Something soft must take up the play at both ends of a robot's sliding battery, so that it neither rattles nor needs an exact length. The gap between the battery and its metal stop, and between battery and door, is 4 mm, and each may vary by half a millimetre. The battery's end is 176 mm wide and 82 mm high; the stop backs it up to 69 mm from its underside. At the door end a plug sits between 44 and 68 mm from the centreline. The battery weighs 7.8 kg and lies across the robot; when the robot spins on the spot at full speed, it presses toward the door with about 9 N. One goes at each end, 300 a year in all, in a dry space indoors.

Firm foam suits this: it stays pressed over the whole range of gaps and holds the battery by its own spring. I make it 6 mm thick, so it is squeezed by a third at 4 mm. At 4.5 mm it is still squeezed by a quarter, and at 3.5 mm by about two fifths.

The face is 70 x 50 mm. Spinning adds only 9 N/3,500 mm² = 0.003 MPa, so the pad hardly gives. Centred on the battery's end, it reaches from 16 to 66 mm up, inside the stop's 69 mm, and 35 mm to each side, which leaves 9 mm to the plug. One shape therefore serves both ends.

It is a flat outline, cut from sheet on a steel-rule die, with 4 mm corners.

The model, in FreeCAD:

```python
"""Battery pad."""

import FreeCAD as App
import Part
from FreeCAD import Vector

BATTERY_PAD = (70, 50, 4)
PAD_T = 6

w, h, r = BATTERY_PAD
pad = Part.makeBox(w, h, PAD_T, Vector(-w / 2, -h / 2, 0))
corners = [
    e
    for e in pad.Edges
    if e.BoundBox.ZLength > PAD_T / 2
]

result = pad.makeFillet(r, corners)
Part.show(result)
```
